Under the front of a floor scrubbing robot, this part joins the bumper, a pressure-sensing edge and two anti-tip castors to the frame. 300 a year.

Datum: the steering axis; x to the right, y ahead, in mm.
- Its top, 150 above the floor, meets two frame bars, 40 x 15, at (±220, 100).
- Bumper: M8 threads at (±291, −26) and (±120, 212), scattered by 3. Its outline has corners at (±342, −75), (±328, 226) and (0, 280), rounded to radii of 34, 130 and 1,300.
- The sensing edge's lip reaches 28 inside that outline; M5 screws at (±73, 239), (±218, 223), (±311, 124), (±318, −22).
- Castors, 116 high: M6 screws, 60 x 80 apart, about (±262, 74). Each takes 850 N upward, and clears the floor by 20 or more.
- Cable saddle: M4 at (−225, −35).
- The steered wheel sweeps a radius of 155.
- Spray and detergent.

Everything here hangs on one level, so one flat plate will do: S355, laser cut, with its threads tapped in a jig, then welded to the two bars and powder coated.

Its rim follows the bumper's outline 14 mm inside it. That keeps it out of sight from above, and leaves a 14 mm land for the sensing edge's lip. The middle is cut away to a radius of 180 mm round the steering axis, open to the back, which leaves 25 mm round the turning wheel.

The plate is 6 mm thick. A castor's 850 N acts about 49 mm from its bar: 42 N m on some 150 mm of width, or 900 mm³, gives 46 MPa on average. The bending gathers at the bar's foot, though, and the bar turns a 15 mm side to the castor, 29 mm from the castor's middle. If all the bending there, 25 N m, passed through those 15 mm, or 90 mm³, it would be about 275 MPa, still under S355's yield of 355. The thickness also gives the M6 castor screws a thread as long as their diameter, and leaves the castors 28 mm off the floor.

The four bumper holes are 14 mm wide for M8 screws, which takes up the 3 mm of scatter. An M8 screw's head is only 13 mm wide, so each needs a heavy washer under it, 23 mm wide and 4 mm thick.

The part in FreeCAD (millimetres):

```python
"""Bumper carrier. The machine's front faces -y and its left side +x; the steering axis is at (0, -420), and the plate's underside lies on z = 0."""

import math

import FreeCAD as App
import Part
from FreeCAD import Vector

BUMPER_BACK = -345
BUMPER_EDGE = [(342, BUMPER_BACK, 34), (328, -646, 130), (0, -700, 1300), (-328, -646, 130), (-342, BUMPER_BACK, 34)]  # its outline at the waist: x, y, radius
CARRIER_T = 6
CARRIER_INSET = 14
EDGE_SCREWS = [(73, -659), (218, -643), (311, -544), (318, -398)]
BUMPER_SCREWS = [(291, -394), (120, -632)]
ANTI_TIP_AT = (262, -494)
CASTOR_SCREWS = (60, 80)
STEER_Y = -420
SIDES = (-1, 1)
WIDE = {6: 12, 8: 14}


def grid(dx, dy, x=0, y=0):
    return sorted({(x + i * dx / 2, y + j * dy / 2) for i in SIDES for j in SIDES})


def both(points):
    return sorted({(s * x, y) for x, y in points for s in SIDES})


def holes(d, z0, z1, points=((0, 0),)):
    """Cutters for round holes from z0 to z1."""
    return [Part.makeCylinder(d / 2, z1 - z0, Vector(x, y, z0)) for x, y in points]


def bumper_plan(inset):
    """The bumper's outline with rounded corners, moved inward by inset."""
    arcs = []
    for i, (x, y, r) in enumerate(BUMPER_EDGE):
        corner = Vector(x, y, 0)
        x0, y0, _ = BUMPER_EDGE[i - 1]
        x1, y1, _ = BUMPER_EDGE[(i + 1) % len(BUMPER_EDGE)]
        before = (Vector(x0, y0, 0) - corner).normalize()
        after = (Vector(x1, y1, 0) - corner).normalize()
        inward = (before + after).normalize()
        half = before.getAngle(after) / 2
        centre = corner + inward * (r / math.sin(half))
        start = corner + before * (r / math.tan(half))
        end = corner + after * (r / math.tan(half))
        middle = centre - inward * r
        arcs.append([centre + (p - centre) * ((r - inset) / r) for p in (start, middle, end)])

    edges = []
    for arc, following in zip(arcs, arcs[1:] + arcs[:1]):
        edges.append(Part.Arc(*arc).toShape())
        edges.append(Part.LineSegment(arc[2], following[0]).toShape())
    return Part.Face(Part.Wire(edges))


ANTI_TIP_SCREWS = both(grid(*CASTOR_SCREWS, *ANTI_TIP_AT))

plate = bumper_plan(CARRIER_INSET).extrude(Vector(0, 0, CARRIER_T))

cutters = holes(WIDE[8], 0, CARRIER_T, both(BUMPER_SCREWS))
cutters += holes(5, 0, CARRIER_T, both(EDGE_SCREWS))
cutters += holes(6, 0, CARRIER_T, ANTI_TIP_SCREWS)
cutters += holes(4, -1, 8, [(225, -385)])  # M4 thread for the tie mount

# Round slot about the steering axis, open at the back
slot_r = 360 / 2
right, left = Vector(slot_r, STEER_Y, 0), Vector(-slot_r, STEER_Y, 0)
back_right, back_left = Vector(slot_r, STEER_Y + 100, 0), Vector(-slot_r, STEER_Y + 100, 0)
slot = Part.Wire([
    Part.Arc(left, Vector(0, STEER_Y - slot_r, 0), right).toShape(),
    Part.LineSegment(right, back_right).toShape(),
    Part.LineSegment(back_right, back_left).toShape(),
    Part.LineSegment(back_left, left).toShape(),
])
cutters.append(Part.Face(slot).extrude(Vector(0, 0, CARRIER_T)))

result = plate.cut(cutters).removeSplitter()
Part.show(result)
```
